Needed: the top cover of a rack server, 1,000 a year. It comes off without tools by sliding 10 mm forward and lifting. Depths run from the front panel's face, heights from the server's underside.

- Envelope: 537 mm wide, 380.7 mm high.
- Side walls: outer faces 534.2 mm apart near the top. Each has five J-slots, 4.6 mm high and centred 371.5 mm up, that hold a closed pin at 30, 220, 400, 580 and 760 mm. Their mouths open upward, from 12.1 to 6.1 mm ahead of the closed pin's centre.
- Front panel: top at 379.3 mm; two 4.8 mm holes 119.4 mm either side of centre, 370 mm up.
- Rear wall: a flange at 379.3 mm, from 793.5 to 813.5 mm.
- A latch, 19 mm wide, must be reached from above between 22 and 100 mm on the centreline. Its housing hangs under the lid.
- The lid must stay on when the server is tipped.

The lid is one sheet of 1.21 mm galvanised steel, punched and bent, with its top at 380.5 mm. That suits 1,000 a year without a press tool.

Flanges 15.5 mm deep run down both sides, 0.2 mm clear of the walls. Each has five 4.2 mm holes for clinched pins, which reach 4.8 mm inward into the J-slots. The sheet weighs about 4.4 kg, so ten pins hold it easily when the server is tipped.

A 10 mm lip closes on the front panel and sets the shut position. Its lower edge ends level with the upper half of the two holes in the panel, too high to hold their pins, so two round ears, 9 mm across, carry the pins that enter them.

The rear edge is at 803.5 mm. That overlaps the rear flange by 10 mm when shut, just the length of the slide.

An opening of 19 × 78 mm gives access to the latch, with four countersunk rivet holes beside it for the housing.

The part in CadQuery (millimetres):

```python
"""Lid."""

import cadquery as cq

SIDES = (-1, 1)
T = 1.21
BEND = 2 * T
RIVET_HOLE = 3.4
SINK_D = 5.2
CLINCH_D = 4.2
WIDTH = 537
HEIGHT = 380.5
OUT, TOP = WIDTH / 2, HEIGHT - T
IN = OUT - T
FLAT = IN - BEND
TOOTH_Y = 26
REAR = TOOTH_Y + 787.5
LID_PINS_Y = (30, 220, 400, 580, 760)
LID_PIN_Z = 371.5
LIP_PIN_Z = 370
WELL_X = 9.5
WELL_Y = (22, 100)
COVER_X = 119.4
LIP_PINS = [(s * COVER_X, LIP_PIN_Z) for s in SIDES]
WELL_RIVETS = [(s * 16.5, y) for y in (26, 96) for s in SIDES]


def block(xs, ys, zs):
    """A box between the given limits."""
    size = [b - a for a, b in (xs, ys, zs)]
    return cq.Workplane("XY", origin=(xs[0], ys[0], zs[0])).box(*size, centered=False)


# Top sheet with its two side flanges
top = block((-OUT, OUT), (T, REAR - 10), (365, HEIGHT)).edges("|Y and >Z").fillet(BEND)
top = top.cut(block((-IN, IN), (T, REAR - 10), (365, TOP)).edges("|Y and >Z").fillet(T))

# Front lip
lip = block((-FLAT, FLAT), (-T, 20), (370.5, HEIGHT)).edges("|X and >Z and <Y").fillet(BEND)
lip = lip.cut(block((-FLAT, FLAT), (0, 20), (370.5, TOP)).edges("|X and >Z and <Y").fillet(T))

# Round tabs on the lip
tabs = cq.Workplane("XZ").pushPoints(LIP_PINS).circle(9 / 2).extrude(T)

lid = top.union(lip).union(tabs)
lid = lid.cut(block((-WELL_X, WELL_X), WELL_Y, (TOP, HEIGHT)))

# Pin holes through the side flanges and the lip
lid = lid.cut(
    cq.Workplane("YZ")
    .pushPoints([(y, LID_PIN_Z) for y in LID_PINS_Y])
    .circle(CLINCH_D / 2)
    .extrude(WIDTH, both=True)
)
lid = lid.cut(cq.Workplane("XZ").pushPoints(LIP_PINS).circle(CLINCH_D / 2).extrude(3, both=True))

# Countersunk rivet holes beside the well
result = (
    lid.copyWorkplane(cq.Workplane("XY", origin=(0, 0, HEIGHT)))
    .pushPoints(WELL_RIVETS)
    .cskHole(RIVET_HOLE, SINK_D, 90, depth=3)
)
```
